Needed: the rod that joins the piston of an air-driven launcher to its pusher head. 100 a year.

- Both neighbours end in a spigot of 19.8 mm diameter, 35 mm long. Their shoulders stand 1,122 mm apart.
- Each spigot has two cross holes for 6 × 24 mm dowels, 10 and 25 mm from its shoulder. The dowels must not stand proud, because the rod slides.
- It slides through a plastic bush that will be bored to suit, then through guide rings with a 26 mm bore.
- Push: 3 kN, when piston and bush are 1,200 mm apart.
- Pull, when buffers stop the piston after an empty shot: up to 22 kN.
- It is thrown at 19 m/s, so every gram costs launch speed.

Two loads size this rod: buckling at the start of the shot and the dowels' pull at its end. The spigots set a 20 mm bore, and the 24 mm dowels must lie below the surface, so the outside is 25 mm.

As a 25 × 2.5 mm aluminium tube it buckles at π² × 71,000 × 11,300 / 1,200² = 5.5 kN, against 3 kN. At the dowels 22 kN bears on 4 × 6 × 2.5 = 60 mm², which is 370 MPa. A 1.5 mm wall would see 610 MPa, above the roughly 500 MPa yield of 7075-T6. That load also rules out softer 6061. Steel would hold, but at nearly three times the weight.

The tube is sawn to 1,122 mm. The four cross holes are drilled and reamed through both walls, 10 and 25 mm from each end.

CAD program (CadQuery, mm):

```python
"""Pusher rod, lying along y: the piston's shoulder is at y = 218, the pusher head's at y = 1340."""

import cadquery as cq

TUBE_START = 110
BOSS_END = 82
OVERTRAVEL = 2  # the piston's spare travel behind its starting place
PISTON_Y = TUBE_START + BOSS_END + OVERTRAVEL
PISTON_L = 24
ROD_D, ROD_BORE, ROD_START, ROD_END = 25, 20, PISTON_Y + PISTON_L, 1340
SPIGOT_PINS = (10, 25)
PIN_D = 6

ROD_PINS = [ROD_START + y for y in SPIGOT_PINS] + [ROD_END - y for y in SPIGOT_PINS]

pin_holes = (
    cq.Workplane("YZ")
    .pushPoints([(y, 0) for y in ROD_PINS])
    .circle(PIN_D / 2)
    .extrude(ROD_D, both=True)
)

tube = (
    cq.Workplane("XZ", origin=(0, ROD_END, 0))
    .circle(ROD_D / 2)
    .circle(ROD_BORE / 2)
    .extrude(ROD_END - ROD_START)
    .cut(pin_holes)
)

result = tube
```
